Design the top face of a small aircraft's flap. With the hinge line's root end as datum, the flap lies between the fuselage at 0 and the aileron at 468.5 mm outboard, and its trailing edge is 46 mm behind the hinge at the root and 37 mm at the outer end. The flap turns 5° up and 60° down about a hinge at the bottom, some 11 mm below this face at the root; the wing's own upper skin ends 0.6 mm ahead of the hinge line. A 1 mm spar 5.5 mm behind the hinge and a 1.5 mm rib at each end support the face, which slopes down aft at 1 in 5, and a 0.4 mm lower skin meets it at a trailing edge 1.1 mm thick. Air load is about 4 N over the flap, in full sun; 80 are needed a year.

The face is flat, so it can be laser-cut from 0.4 mm ASA sheet with no forming mould; ASA also stands up to sunlight. Spar, ribs and lower skin close it into a stiff wedge, which is enough for 4 N spread over the whole flap.

The blank is a plain taper 466 mm long, about 47 mm wide at the root and 37 mm at the outer end. It leaves 1 mm or more at each end, to the fuselage and to the aileron.

Its front edge stands 1 mm behind the hinge line. Turning 5° up about a hinge 11 mm below moves that edge forward by 1 mm. Cut on the hinge line, it would hit the wing's skin 0.6 mm away; set back, it keeps about 0.6 mm.

At the rear it runs 0.8 mm past the nominal trailing edge, where the inner faces close to about 0.1 mm, a good glue line.

The model, in OpenSCAD:

```openscad
// Flap upper skin.

$fn = 96;

SKIN = 0.4;
SURFACE_SKIN = 0.4;
BOND = 0.2;
ROOT_CHORD = 198;
FLAP_END = 468;
AILERON_END = 924;
TRAILING_SWEEP = 11;
EDGE = SKIN + BOND;  // the trailing edge above the chord
EDGE_LAP = 0.8;      // how far a surface's skins run on to meet
AFT_SLOPE = 0.2;     // the flat aft face above
HINGE_ROOT = -152;
HINGE_TIP = -159;

// The flap
START = 1.5;
END = FLAP_END - 0.5;
SETBACK = 1;

function unit(v) = v / norm(v);

function trailing_edge(s) = -ROOT_CHORD + TRAILING_SWEEP * s / AILERON_END;

function hinge_y(s) = HINGE_ROOT + (HINGE_TIP - HINGE_ROOT) * s / AILERON_END;

// A point on the wing's flat upper aft face.
function aft_point(s, y) = [s, y, EDGE + AFT_SLOPE * (y - trailing_edge(s))];

// That face's frame: X along the hinge line, Y forward.
root = aft_point(0, HINGE_ROOT);
tip = aft_point(AILERON_END, HINGE_TIP);
rear = aft_point(0, -ROOT_CHORD);
face_x = unit(tip - root);
face_z = unit(cross(tip - root, root - rear));
face_y = cross(face_z, face_x);

function on_face(p) = [(p - root) * face_x, (p - root) * face_y];

module flap_upper() {
    corners = [
        [START, trailing_edge(START) - EDGE_LAP],
        [END, trailing_edge(END) - EDGE_LAP],
        [END, hinge_y(END) - SETBACK],
        [START, hinge_y(START) - SETBACK]
    ];
    linear_extrude(height = SURFACE_SKIN, center = true)
        polygon([for (c = corners) on_face(aft_point(c[0], c[1]))]);
}

flap_upper();
```
